This is the upright housing of a robotic mower's charging station, standing in sun and rain; 30,000 are needed a year. From the floor under the parked mower's axle (x forward, y left, z up, mm), it stands on a plate at z 9.5, screwed from below at x -129 and 23, y 241 and 281, and carries two upright leaf springs, 44 high, that reach out at 47° to touch the mower at y 185.5, x -47 and 23, with 2.6 N each. Their tabs lie at z 282.4, screwed at (-98.7, 251.6) and (-91.3, 244.9), and again 70 further forward; an 88 x 44 board sits at z 291 on screws at (-92, 281), (-14, 281) and (-53, 247), and the supply lead and the boundary wire's lead plug into it from below at (-53, 277) and (-77, 279); a rain cap, 133 x 62 about (-53, 261), meets it at z 293, with screws from below at x -107 and 1, y 273, into bosses that end at z 295; and at the back wall's foot a 9 mm cord grip enters at x -53 and an 18 mm terminal at x -77.

The tower must hold springs and board at a fixed height and shed rain for years, so it is moulded in ASA, which stands up to sunlight. Walls below the deck are 2.5 mm with 0.8° of draft, since the core pulls out over some 270 mm.

A 3 mm deck at z 282.4 carries the spring tabs and the board's bosses. Each leaf drops into a slot that is open from above and runs through deck and front wall, almost 2 mm deeper than the leaf. Behind each slot a land leans by 3.5°, so the two mould halves shut on each other there and no side core is needed.

Above the seam a 6 mm lip stands 1.45 mm inside the outer face. The cap laps over it, so water running down the outside can't get in at the seam. The springs' slots stay open in the front wall from z 237 up to z 287, where the cap's tongues end; rain that gets in there falls through the hollow tower to two drains in the plate, and the board must be varnished against the damp. Hollow posts let the cap's screws come from below, out of the rain.

The four foot bosses stand just outside the end walls, each tied to the wall by a rib. The notches for cord and terminal are open at the foot, so both slide in before the tower meets its plate.

The part in build123d (millimetres):

```python
"""Tower."""

import math
from build123d import *

WALL = 3
THIN = 2.5
SLIGHT = 0.6
THIN_COVE = 1.2
SHUT_OFF = 3.5  # the draft where one half of a mould shuts on the other
PILOT, CLEAR, BOSS = 3.1, 4.4, 8.4  # for 3.9 thread-forming screws
SMALL_PILOT = 2.3
SMALL_BOSS = 6.2
CONTACT_Y = 183.5
CONTACT_D = 4
STATION_PLUGS = {"supply": (0, 13), "contacts": (14, -15), "loop": (-24, 15)}
PLATE_TOP = 9.5
TOWER_X = -53
TOWER_Y = 261
TOWER_SIZE = (133, 62)
TOWER_CORNER = 14
TOWER_SEAM = 293
TOWER_STEP = 275
TOWER_DRAFT = 0.8
TOWER_DECK, TOWER_FEET, CAP_SEAT, CAP_SCREWS = 282.4, (152, 40), 295, [(TOWER_X + x, TOWER_Y + 12) for x in (54, -54)]
SLOT_LAND = 18
TOWER_RIM, TOWER_LIP, CAP_REBATE = 3, 6, 1.3  # the cap laps over a lip on the tower's rim
STATION_Y = TOWER_Y + 3
STATION_Z = 291
STATION_SCREWS = [(-39, 17), (39, 17), (0, -17)]
GROMMET_D, GROMMET_Z, TERMINAL_X, TERMINAL_WIDTH = 9, PLATE_TOP + 6.5, TOWER_X + STATION_PLUGS["loop"][0], 18
SPRING_TIPS = (-47, 23)
SPRING_ANGLE = 47
SPRING_LENGTH = 64
SPRING_HEIGHT = 44
SPRING_THICK = 0.4
SPRING_ROOT = 24
SPRING_KNEE = 5
SPRING_TAB = (20, 14)
SPRING_SCREWS = (5, 15)
SPRING_PRESS = 0.3
UP = Vector(0, 0, 1)
CUT = Mode.SUBTRACT


def corners(size, x=0.0, y=0.0):
    return [(x + i * size[0] / 2, y + j * size[1] / 2) for i in (1, -1) for j in (1, -1)]


def polar(r, angle, x=0.0, y=0.0):
    return x + r * math.cos(math.radians(angle)), y + r * math.sin(math.radians(angle))


def slope(length, angle):
    return abs(length) * math.tan(math.radians(angle))


def outline(points, radius, grow=0.0, z=0.0):
    """A polygon (anticlockwise) with round corners, grown by an offset."""
    p, arcs = [Vector(x, y, z) for x, y in points], []
    for a, b, c in zip(p[-1:] + p, p, p[1:] + p[:1]):
        u, v = (b - a).normalized(), (c - b).normalized()
        m, n, turn = u.cross(UP), v.cross(UP), math.copysign(1, u.cross(v).Z)
        centre, r = b - (m + n) * (turn * radius / (1 + m.dot(n))), turn * radius + grow
        arcs.append([centre + way * r for way in (m, (m + n).normalized(), n)])
    return Face(Wire([e for arc, after in zip(arcs, arcs[1:] + arcs[:1]) for e in (Edge.make_three_point_arc(*arc), Edge.make_line(arc[2], after[0]))]))


def symmetric(half):
    """The whole polygon of a left half that is listed from the tail forward."""
    return [(x, -y) for x, y in half] + half[::-1]


def oblong(size, radius, x=0.0, y=0.0, z=0.0, grow=0.0):
    return outline(symmetric([(-size[0] / 2, size[1] / 2), (size[0] / 2, size[1] / 2)]), radius, grow).translate((x, y, z))


def section(*points):
    """A half section (radius, height) to revolve about z, or a side view (x, z). A third number rounds that corner."""
    face = Face(Wire.make_polygon([(p[0], 0, p[1]) for p in points]))
    for r, z, radius in (p for p in points if len(p) == 3):
        face = face.fillet_2d(radius, face.vertices().sort_by_distance((r, 0, z))[:1])
    return face


def block(face, top, draft=0.0):
    """A level sketch drawn up or down to a height, narrowing by the draft on its way."""
    way = Vector(0, 0, top - face.center().Z)
    face = face if face.normal_at().Z * way.Z > 0 else -face
    return Solid.extrude_taper(face, way, draft) if draft else Solid.extrude(face, way)


def rod(d, start, end, draft=0.0):
    """A round feature along z, d across at its start and narrowing by the draft toward its end."""
    return Solid.revolve(section((0, start), (d / 2, start), (d / 2 - slope(end - start, draft), end), (0, end)), 360, Axis.Z)


def pilot(d, face, floor):
    """A cored hole for a thread-forming screw, with a lead-in and half a degree of draft."""
    r, way = d / 2 + 0.04, math.copysign(1, floor - face)
    return Solid.revolve(section((0, face), (r + 0.35, face), (r, face + 0.4 * way), (r - slope(floor - face, 0.5), floor), (0, floor)), 360, Axis.Z)


def screw_boss(d, hole, root, face):
    """A drafted boss, cored to its root."""
    return rod(d, face, root, -SLIGHT).cut(pilot(hole, face, root))


def rib(a, b, root, tip, thick=1.8):
    """A drafted rib from a to b in plan."""
    a, b = Vector(a), Vector(b)
    side = (b - a).normalized().cross(UP) * (thick / 2)
    return block(Face(Wire.make_polygon([p + UP * root for p in (a - side, a + side, b + side, b - side)])), tip, SLIGHT)


def rounded_end(solid, end, radius):
    """The solid with the edges of its top (-1) or bottom (0) face rounded."""
    return solid.fillet(radius, solid.faces().sort_by(Axis.Z)[end].edges())


def tower_plan(z, grow=0.0):
    return oblong(TOWER_SIZE, TOWER_CORNER, TOWER_X, TOWER_Y, z, grow + slope(TOWER_SEAM - z, TOWER_DRAFT) * (1 if z < TOWER_SEAM else -1))


def leaf_place(tip):
    """At a contact spring's knee; x runs along the leaf to its tip, which presses on the mower's contact, and z = 0 is the underside of its tab."""
    x, y = polar(SPRING_LENGTH, 180 - SPRING_ANGLE, tip, CONTACT_Y + CONTACT_D / 2 + SPRING_THICK / 2 - SPRING_PRESS)
    return Location((x, y, TOWER_DECK), (0, 0, -SPRING_ANGLE))


def spring_place(tip):
    return leaf_place(tip) * Rot(0, 0, SPRING_KNEE) * Pos(-SPRING_ROOT, 0)


def spring_screws(tip):
    return [(spring_place(tip) * Pos(x, SPRING_TAB[1] - 5)).position for x in SPRING_SCREWS]


def spring_slots():
    """Open from above, through the tower's deck and front wall."""
    return [leaf_place(tip) * block(oblong((SPRING_ROOT + SPRING_LENGTH, 8), 1, (SPRING_LENGTH - SPRING_ROOT) / 2 - 2, -1.2, TOWER_SEAM + TOWER_LIP - TOWER_DECK + 1, 0.5), -SPRING_HEIGHT - 1.5, TOWER_DRAFT) for tip in SPRING_TIPS]


def cable_notches():
    """At the foot of the back wall, for the supply lead's cord grip and the boundary wire's terminal."""
    return [block(oblong((width, 14), 0.5, x, TOWER_Y + TOWER_SIZE[1] / 2 + 3, GROMMET_Z + GROMMET_D / 2), PLATE_TOP, -SHUT_OFF) for x, width in ((TOWER_X, GROMMET_D - 0.4), (TERMINAL_X, TERMINAL_WIDTH + 0.1))]


def tower_step(inset):
    return block(oblong((TOWER_SIZE[0] - 10, 30), 8 if inset else 6, TOWER_X, TOWER_Y - TOWER_SIZE[1] / 2 + 4.5, PLATE_TOP - bool(inset), -inset), TOWER_STEP - inset, TOWER_DRAFT)


def behind_lands(room, foot):
    """One of the tower's rooms, less a leaning land behind each slot, on which the halves of the mould shut."""
    front = room.split(Plane.XY.offset(foot), Keep.TOP).bounding_box().min.Y + 0.2
    lean, middles = Plane((0, front, foot), z_dir=(0, 1, -slope(1, SHUT_OFF))), [(leaf_place(tip) * Pos(0, -1.2)).position for tip in SPRING_TIPS]
    lands = [block(oblong((SLOT_LAND, 10), 1, p.X + (p.Y - front - 1) / slope(1, SPRING_ANGLE), front, TOWER_DECK), foot - 1, TOWER_DRAFT) for p in middles]
    return rounded_end(room, -1, THIN_COVE).cut(*(land.split(lean, Keep.BOTTOM) for land in lands))


def tower_room():
    """All that is hollow under the deck and in the step."""
    main = block(tower_plan(PLATE_TOP - 1, -THIN), TOWER_DECK - WALL, TOWER_DRAFT)
    return behind_lands(main, TOWER_STEP - THIN).fuse(behind_lands(tower_step(THIN), TOWER_DECK - SPRING_HEIGHT - 1.5))


with BuildPart() as part:
    add([block(tower_plan(PLATE_TOP), TOWER_SEAM, TOWER_DRAFT), block(tower_plan(TOWER_SEAM, -CAP_REBATE - 0.15), TOWER_SEAM + TOWER_LIP, TOWER_DRAFT), tower_step(0)])
    fillet([e for e in part.edges() if e.is_interior and e.center().Z < TOWER_STEP + 1], THIN_COVE)
    add([tower_room(), rounded_end(block(tower_plan(TOWER_SEAM + TOWER_LIP, -TOWER_RIM), TOWER_DECK, TOWER_DRAFT), 0, THIN_COVE)], mode=CUT)
    for x, y in corners(TOWER_FEET, TOWER_X, TOWER_Y):
        add([rod(BOSS, PLATE_TOP, PLATE_TOP + 16, SLIGHT).translate((x, y)), rib((x, y), (x - math.copysign(7.5, x - TOWER_X), y), PLATE_TOP, PLATE_TOP + 14, 2.2)])
        add(pilot(PILOT, PLATE_TOP, PLATE_TOP + 14).translate((x, y)), mode=CUT)
    with Locations(*((TOWER_X + x, STATION_Y + y) for x, y in STATION_SCREWS)):  # under the cap
        add(screw_boss(SMALL_BOSS, SMALL_PILOT, TOWER_DECK - 1, STATION_Z))
    with Locations(*CAP_SCREWS):
        add(rod(14.4, TOWER_DECK - 1, CAP_SEAT, 1))
        add([rod(9.8, TOWER_DECK - WALL, CAP_SEAT - WALL, 1), rod(CLEAR, CAP_SEAT - WALL, CAP_SEAT)], mode=CUT)
    with Locations(*((p.X, p.Y) for tip in SPRING_TIPS for p in spring_screws(tip))):
        add(rod(SMALL_BOSS, TOWER_DECK - 1, TOWER_DECK - 10, SLIGHT))
        add(pilot(SMALL_PILOT, TOWER_DECK, TOWER_DECK - 10), mode=CUT)
    add(spring_slots() + cable_notches(), mode=CUT)
    for d, (x, y) in ((16, STATION_PLUGS["supply"]), (12, STATION_PLUGS["loop"])):
        add(rod(d, TOWER_DECK, TOWER_DECK - WALL).translate((TOWER_X + x, STATION_Y + y)), mode=CUT)

result = part.part
```
